The inner end of a drone's detachable wing panel, at x = 243 from the centre line, must hold its joint fittings and the skins' shape. The skins' inside there has a chord of 435 mm from y = 333, edges swept 24.6° and 15.3°, NACA four-digit thickness of 11%, camber 0.12s(1-s)(0.8-s) of the chord, 5.5° incidence and its quarter chord at z = 26. Through it pass, at (y, z), a 23 mm joiner socket at (500, 24), a 12 mm plug at (548, 21) and the M6 tails of two pins at (356, 36) and (650, 7), each with a flat 2.2 mm ahead of its axis that must stop it turning, while a 1.5 mm spar web swept 22° ends in it at y = 455 with a tenon 20 high about z = 30; the socket brings 350 N, the rear pin 200 N, and 240 are needed a year.

All the joint's fittings meet in one plane, so a flat plate can locate them all from a single cut. I laser-cut it from 3 mm phenolic laminate, with the outline 0.15 mm inside the skins for glue.

The socket's hole is 23.2 mm. Its 350 N spreads over 23 × 3 mm, about 5 MPa. The pins' holes are 6.2 mm with one side flattened 2.3 mm ahead of the middle, so a pin fits one way only and can't turn as its nut is tightened.

The spar's tenon gets a slot 20.3 mm high. The web crosses at a slant, so a square-cut slot has to be about 3.1 mm wide for a 1.5 mm web. Two windows, at 13 to 24% and 53 to 59% of the chord, save mass and leave about 6.3 mm of laminate along the skins.

The part in CadQuery (millimetres):

```python
"""Root rib, drawn flat: its x and y are the wing's y and z, and its z runs outboard from the wing's x = 243."""

import math
import cadquery as cq

GLUE = 0.15
RIB_T = 1.5
END_RIB_T = 3
HALF_SPAN = 1500
PANEL_ROOT = 243
ROOT_LE, ROOT_TE = 333, 768
LE_SWEEP, TE_SWEEP = 24.6, 15.3
WING_Z, DROOP, DROOP_STRAIGHT = 26, 100, 0.35  # quarter chord at the root; fall to the tip, and the share of it that is plain anhedral
INCIDENCE, WASHOUT = 5.5, 3.5
THICKNESS, CAMBER, REFLEX_FROM = 0.11, 0.12, 0.8  # reflexed section
SKIN_SEAM = 0.05
SPAR_CHORD = 0.28
SPAR_TENON_Z = 30
SPAR_TENON_H = 20
JOINER_Y = 500
JOINER_Z = 24
SOCKET_D = 23
LOCK_Y = 356
LOCK_Z = 36
PIN_Y, PIN_Z = 650, 7
STUD_THREAD = 6
STUD_FLAT = 2.2
PLUG_D = 12
ROOT_PLUG_Y = 548
ROOT_PLUG_Z = 21
UPPER, LOWER = 1, -1


def tan(degrees):
    return math.tan(math.radians(degrees))


def steps(start, end, count):
    return [start + (end - start) * k / count for k in range(count + 1)]


def smooth(points):
    return cq.Edge.makeSpline([cq.Vector(*p) for p in points], parameters=steps(0, 1, len(points) - 1))


def between(one, other):
    """The closed outline between two rows of points that run the same way."""
    parameters = steps(0, 1, len(one) - 1)
    back = other[::-1]
    return (
        cq.Workplane("XY")
        .moveTo(*one[0])
        .spline(one[1:], parameters=parameters, includeCurrent=True)
        .lineTo(*back[0])
        .spline(back[1:], parameters=parameters, includeCurrent=True)
        .close()
    )


def leading_edge(x):
    return ROOT_LE + (x - PANEL_ROOT) * tan(LE_SWEEP)


def trailing_edge(x):
    return ROOT_TE + (x - PANEL_ROOT) * tan(TE_SWEEP)


def chord_y(x, share):
    return leading_edge(x) + share * (trailing_edge(x) - leading_edge(x))


def core_z(x, y, face):
    """Height of the inside of the upper or lower skin; face 0 is the camber line."""
    chord = trailing_edge(x) - leading_edge(x)
    s = min(max((y - leading_edge(x)) / chord, 0), 1)
    out = (x - PANEL_ROOT) / (HALF_SPAN - PANEL_ROOT)
    fall = DROOP * out * (DROOP_STRAIGHT + (1 - DROOP_STRAIGHT) * out)
    half = 5 * THICKNESS * (0.2969 * math.sqrt(s) - 0.126 * s - 0.3516 * s**2 + 0.2843 * s**3 - 0.1036 * s**4)  # NACA four-digit thickness
    camber = CAMBER * s * (1 - s) * (REFLEX_FROM - s)
    return WING_Z - fall + chord * (camber + face * half - (s - 0.25) * tan(INCIDENCE - WASHOUT * out)) + face * SKIN_SEAM


def plate_edge(x, thickness, stations, face, inset=GLUE):
    """The edge of a square-cut plate that stands under a skin."""
    return [(s, face * (min(face * core_z(x + t, s, face) for t in (0, thickness)) - inset)) for s in stations]


def rib_stations(nose, tail, start=0.1):
    return [nose + (tail - nose) * t * t for t in steps(start, 1, 16)]


def rib_outline(x, thickness):
    stations = rib_stations(leading_edge(x + thickness), chord_y(x, 0.95))
    return between(*(plate_edge(x, thickness, stations, face) for face in (UPPER, LOWER)))


def corner_centre(edge, u, face, radius):
    """Centre of a corner arc that touches the edge of a window at u from inside."""
    along = edge.tangentAt(u, mode="parameter")
    return edge.positionAt(u, mode="parameter") + cq.Vector(along.y, -along.x) * (face * radius)


def corner_touch(edge, face, radius, centre_x):
    """Where the corner arc with its centre at that x touches the edge."""
    low, high = 0.0, 1.0
    for _ in range(50):
        u = (low + high) / 2
        if corner_centre(edge, u, face, radius).x < centre_x:
            low = u
        else:
            high = u
    return (low + high) / 2


def rib_window(x, thickness, fore, aft, radius=2.5):
    """A lightening hole between two shares of the chord, with rounded corners."""
    stations = steps(chord_y(x, fore), chord_y(x, aft), 4)
    edges = []
    wall_ends = {-1: [], 1: []}
    for face in (UPPER, LOWER):
        edge = smooth(plate_edge(x, thickness, stations, face, inset=6.5))
        touches = []
        for side, wall in ((-1, stations[0]), (1, stations[-1])):
            u = corner_touch(edge, face, radius, wall - side * radius)
            centre = corner_centre(edge, u, face, radius)
            on_edge = edge.positionAt(u, mode="parameter")
            on_wall = cq.Vector(wall, centre.y)
            middle = centre + ((on_edge - centre) + (on_wall - centre)).normalized() * radius
            edges.append(cq.Edge.makeThreePointArc(on_wall, middle, on_edge))
            wall_ends[side].append(on_wall)
            touches.append(u)
        edges.append(edge.trim(*touches))
    edges += [cq.Edge.makeLine(*ends) for ends in wall_ends.values()]
    return cq.Workplane("XY").add(cq.Wire.assembleEdges(edges)).toPending().extrude(thickness)


SPAR_SWEEP = math.atan(chord_y(1, SPAR_CHORD) - chord_y(0, SPAR_CHORD))

x = PANEL_ROOT
stud_hole = STUD_THREAD + 0.2
flat = STUD_FLAT + 0.1

rib = rib_outline(x, END_RIB_T).extrude(END_RIB_T)

for shares in ((0.13, 0.24), (0.53, 0.59)):
    rib = rib.cut(rib_window(x, END_RIB_T, *shares))

rib = rib.moveTo(JOINER_Y, JOINER_Z).circle((SOCKET_D + 0.2) / 2).cutThruAll()
rib = rib.moveTo(ROOT_PLUG_Y, ROOT_PLUG_Z).circle((PLUG_D + 0.2) / 2).cutThruAll()

# room for the spar, which crosses the rib at a slant
spar_half = RIB_T / 2 / math.cos(SPAR_SWEEP)
notch_fore = chord_y(x, SPAR_CHORD) - spar_half - GLUE
notch_aft = chord_y(x, SPAR_CHORD) + END_RIB_T * math.tan(SPAR_SWEEP) + spar_half + GLUE
rib = (
    rib.moveTo((notch_fore + notch_aft) / 2, SPAR_TENON_Z)
    .rect(notch_aft - notch_fore, SPAR_TENON_H + 2 * GLUE)
    .cutThruAll()
)

# flatted holes for the lock and the pin
stud_radius = stud_hole / 2
flat_half = math.sqrt(stud_radius**2 - flat**2)
for y, z in ((LOCK_Y, LOCK_Z), (PIN_Y, PIN_Z)):
    rib = (
        rib.moveTo(y - flat, z - flat_half)
        .threePointArc((y + stud_radius, z), (y - flat, z + flat_half))
        .close()
        .cutThruAll()
    )

result = rib
```
